- Job: hold one side of a lift cylinder's end pin on a pallet truck. Two lugs hold the foot to the drive frame, and two hold the head to the load frame.
- Datum: the pin's axis, level and across the truck. The pin is 24.97 mm in diameter.
- The frame's upright plate stands 35.65 mm from the axis. The other frame's plate faces it, 35.65 mm away on the far side at the closest.
- The cylinder's eye is 30 mm wide; the two lugs stand 32 mm apart.
- The 60 mm barrel comes close above the lower pin and below the upper one: stay within 40 mm of the pin's level.
- Load: 35.3 kN per pair at the relief valve's setting, along the upright plate, leaning up to 6°.
- Dry hall, dusty.
- 240 a year.

Each lug takes half the push, 17.7 kN, on a short arm from its plate. It is laser-cut from 12.7 mm S355 and welded on edge.

The root is 76 mm high and the plate tapers toward the pin, because the moment grows toward the weld. There 17.7 kN x 35.65 mm makes 630 N m, and 630,000 / (12.7 x 76² / 6) = 52 MPa. The root's 38 mm on each side of the pin's level stays inside the 40 mm allowed by the barrel.

The free end reaches 26 mm past the axis, which leaves almost 10 mm to the opposite plate. Its corners are rounded to 22 mm.

The 25 mm hole bears 17,700 / (25 x 12.7) = 56 MPa. It is reamed together with its mate after welding, since welding would otherwise leave the two holes out of line. A 0.5 mm chamfer on each face leads the pin in.

The part in CadQuery (millimetres):

```python
"""Cylinder lug, drawn lying flat: the pin's axis is z, y is upright, and the welded edge faces -x.

FRONT_Y, BACK_Y and CYLINDER_Y are places along the truck, which is x here.
"""

import cadquery as cq

T13 = 12.7
FRONT_Y = 850
FRONT_FACE = FRONT_Y + T13
BACK_Y = 934
CYLINDER_Y = (FRONT_FACE + BACK_Y) / 2
LEAD_IN = 0.5

d = 25

reach = CYLINDER_Y - FRONT_FACE

lug = (
    cq.Workplane("XY")
    .polyline([(-reach, -38), (26, -26), (26, 26), (-reach, 38)])
    .close()
    .extrude(T13)
)

# Reamed hole for the pin, with a lead-in at each end.
lug = (
    lug.faces(">Z")
    .workplane(origin=(0, 0, T13))
    .hole(d)
    .edges("%CIRCLE")
    .chamfer(LEAD_IN)
)

lug = lug.edges("|Z").edges(">X").fillet(22)

result = lug
```
